- Floor and two end walls of the battery bay between a robot's axles. Keeps wheel spray off battery and electronics.
- Datum: middle of the floor's underside; x rearwards, z up.
- Below: steel rails 25 mm wide at y = ±65, tops at z = 0. Two more, 25 mm square, cross the end walls at y = ±65, z = 220.5.
- Deck underside: z = 258.
- Side covers: inner faces at y = ±299. Their ends turn inwards round an inner radius of 47, back to y = ±242, and flare fore and aft near the deck. Their end edges lean out 4.5° and stand about 178 from the middle at floor level. Foot screws M4 at (±90, ±273).
- Foam strips, glued to the tray later, close its gaps to covers and deck.
- Motor tails reach forward to x = 188 at y = ±145, z = 52 to 100.
- Battery, 11 kg: M5 at (±80, ±108).
- Electronics, M4: (21, 190), (163, 190), (−156, 152), (−74, 152), (−56, 150), (6, 150), (−156, 222), (−64, 222), (±50, −241).
- Cable grommets for 30 mm holes: both walls at y = 0, z = 215; rear wall at y = ±145, z = 190.
- 20 a year.

Floor and end walls are one sheet of 2 mm S235, laser-cut and folded twice. That leaves no seam at the floor where spray could enter, and steel can be welded to the rails.

The walls lean out 4.5° like the covers' edges, so the covers lap over them evenly. They start at x = ±176 and pass the motor tails with about 4 mm to spare.

- **Rail windows:** 25.8 mm square, so a 25 mm rail lies in them and can be welded all round.
- **Ears:** the walls widen to y = ±297 near the deck and follow the covers' flare.
- **Tongues:** the floor runs out to y = ±298, just inside the covers, and carries their foot screws.
- **Nuts:** 14 holes take pressed-in nuts, ten M4 and four M5, because 2 mm is too thin to tap, and the screws can then be driven from above alone.

The model, in FreeCAD:

```python
"""Tray. Floor and both bulkheads of the battery bay; they lean with the skirts, which lap over them.

Here z is measured from the ground: the floor's underside, the brief's datum, is at z = 115.
"""

import math
import FreeCAD as App
import Part
from FreeCAD import Vector

Z = Vector(0, 0, 1)
SIDES = (-1, 1)  # left and right, or front and rear
CLEAR = {3: 3.4, 4: 4.5, 5: 5.5, 6: 6.6, 8: 9}  # ISO 273 medium
CLINCH = {4: (5.4, 7.9), 5: (6.4, 8.7)}  # self-clinching nuts: hole and body
SHEET = 2  # all folded panels
TUBE = 25  # the rails
GEARBOX_Y = 145
HALF_W = 302
DECK_TOP = 376
DECK_T = 3
DECK_UNDER = DECK_TOP - DECK_T
FLOOR_CLEAR = 90
WALL = 3  # formed covers
SKIRT = dict(lean=4.5)
RAIL_Y = 65
CROSS_Z = DECK_UNDER - TUBE / 2
TOP_RAIL_Z = CROSS_Z - TUBE
TRAY_HALF, TRAY_SIDE, TRAY_Z, TRAY_TOP = 176, 262, FLOOR_CLEAR + TUBE, 372
TRAY_EAR = [(TRAY_SIDE, 325), (277, 340), (297, 358), (297, TRAY_TOP), (TRAY_SIDE, TRAY_TOP)]  # y, z: follows the flare of the skirt
GROMMET_HOLE = 30
TRAY_PORTS = [(-1, 0, 330), (1, 0, 330), (1, -GEARBOX_Y, 305), (1, GEARBOX_Y, 305)]  # wall, y, z
FOOT_REACH = 26  # from the cover to the screw, at the foot
FOOT_Y = HALF_W - WALL - FOOT_REACH
SKIRT_BLOCK_XS = (-90, 90)
STRAP_XS = (-80, 80)
STRAP_FOOT = 108
EAR = 6  # from the end of a module to its screw
DRIVE_CONTROLLER = ((92, 190), (130, 110, 35))
STEERING_CONTROLLER = ((-115, 152), (70, 55, 25))
CONTACTOR = ((-25, 150), (50, 45, 65))
FUSE = ((-110, 222), (80, 50, 30))
TRAY_MODULES = [DRIVE_CONTROLLER, STEERING_CONTROLLER, CONTACTOR, FUSE]
CARRIER_SCREWS = [(s * 50, -241) for s in SIDES]


def holes(d, points):
    """Drills through the floor at the points."""
    return [Part.makeCylinder(d / 2, 3 * SHEET, Vector(x, y, TRAY_Z - SHEET)) for x, y in points]


def rounded(width, height, radius, depth, middle):
    """A plate with round corners that stands on its middle."""
    plate = Part.makeBox(width, height, depth, middle - Vector(width / 2, height / 2, 0))
    return plate.makeFillet(radius, [e for e in plate.Edges if e.BoundBox.ZLength > depth / 2])


def bent(y, t, *points):
    """The section of a folded sheet: the points (x, z) follow the outer face, the metal lies on their left, the inner radius is t."""
    face = [Vector(x, y, z) for x, z in points]
    normals = []
    for a, b in zip(face, face[1:]):
        way = (b - a).normalize()
        normals.append(Vector(-way.z, 0, way.x))
    bends = [(p + (m + n) * (2 * t / (1 + m.dot(n))), m, n) for p, m, n in zip(face[1:], normals, normals[1:])]

    def side(start, end, radius):
        edges = []
        for centre, m, n in bends:
            first, last = centre - m * radius, centre - n * radius
            middle = centre - (m + n).normalize() * radius
            edges.append(Part.LineSegment(start, first).toShape())
            edges.append(Part.Arc(first, middle, last).toShape())
            start = last
        return edges + [Part.LineSegment(start, end).toShape()]

    other = [face[0] + normals[0] * t, face[-1] + normals[-1] * t]
    edges = side(face[0], face[-1], 2 * t)
    edges.append(Part.LineSegment(face[-1], other[1]).toShape())
    edges += side(other[0], other[1], t)[::-1]
    edges.append(Part.LineSegment(other[0], face[0]).toShape())
    return Part.Face(Part.Wire(edges))


def ears(module):
    """Where the two screws of a module stand."""
    (u, v), size = module
    return [(u + s * (size[0] / 2 + EAR), v) for s in SIDES]


TRAY_SCREWS = [p for module in TRAY_MODULES for p in ears(module)] + CARRIER_SCREWS
STRAP_SCREWS = [(x, s * STRAP_FOOT) for x in STRAP_XS for s in SIDES]
LEAN = math.radians(SKIRT["lean"])


def bulkhead_x(z):
    return TRAY_HALF + (z - TRAY_Z) * math.tan(LEAN)


def bulkhead(wall):
    """The outer face of a bulkhead: x across, y up the sheet, z outwards."""
    normal = Vector(wall * math.cos(LEAN), 0, -math.sin(LEAN))
    return App.Placement(Vector(wall * TRAY_HALF, 0, TRAY_Z), App.Rotation(Vector(0, wall, 0), Z, normal, "ZXY"))


def up_bulkhead(z):
    return (z - TRAY_Z) / math.cos(LEAN)


top = bulkhead_x(TRAY_TOP)
section = bent(-TRAY_SIDE, SHEET, (-top, TRAY_TOP), (-TRAY_HALF, TRAY_Z), (TRAY_HALF, TRAY_Z), (top, TRAY_TOP))
tray = section.extrude(Vector(0, 2 * TRAY_SIDE, 0))
added = [rounded(2 * TRAY_HALF - 12, 2 * (HALF_W - WALL - 1), 45, SHEET, Vector(0, 0, TRAY_Z))]  # tongues that reach the skirts
removed = []
for wall in SIDES:
    face = bulkhead(wall).toMatrix()
    for s in SIDES:
        points = [Vector(s * y, up_bulkhead(z), -SHEET) for y, z in TRAY_EAR]
        ear = Part.Face(Part.makePolygon(points + points[:1])).extrude(Vector(0, 0, SHEET))
        added.append(ear.transformed(face))
        middle = Vector(s * RAIL_Y, up_bulkhead(TOP_RAIL_Z) + 0.2, -2 * SHEET)
        rail = rounded(TUBE + 0.8, TUBE + 0.8, 2, 3 * SHEET, middle)
        removed.append(rail.transformed(face))  # the rail lies in it and is welded all round

for wall, y, z in TRAY_PORTS:
    normal = bulkhead(wall).Rotation.multVec(Z)
    removed.append(Part.makeCylinder(GROMMET_HOLE / 2, 4 * SHEET, Vector(wall * bulkhead_x(z), y, z) - normal * (2 * SHEET), normal))
removed += holes(CLEAR[4], [(x, s * FOOT_Y) for x in SKIRT_BLOCK_XS for s in SIDES])
removed += holes(CLINCH[4][0], TRAY_SCREWS)
removed += holes(CLINCH[5][0], STRAP_SCREWS)

tray = tray.fuse(added).removeSplitter()
result = tray.cut(removed)
Part.show(result)
```
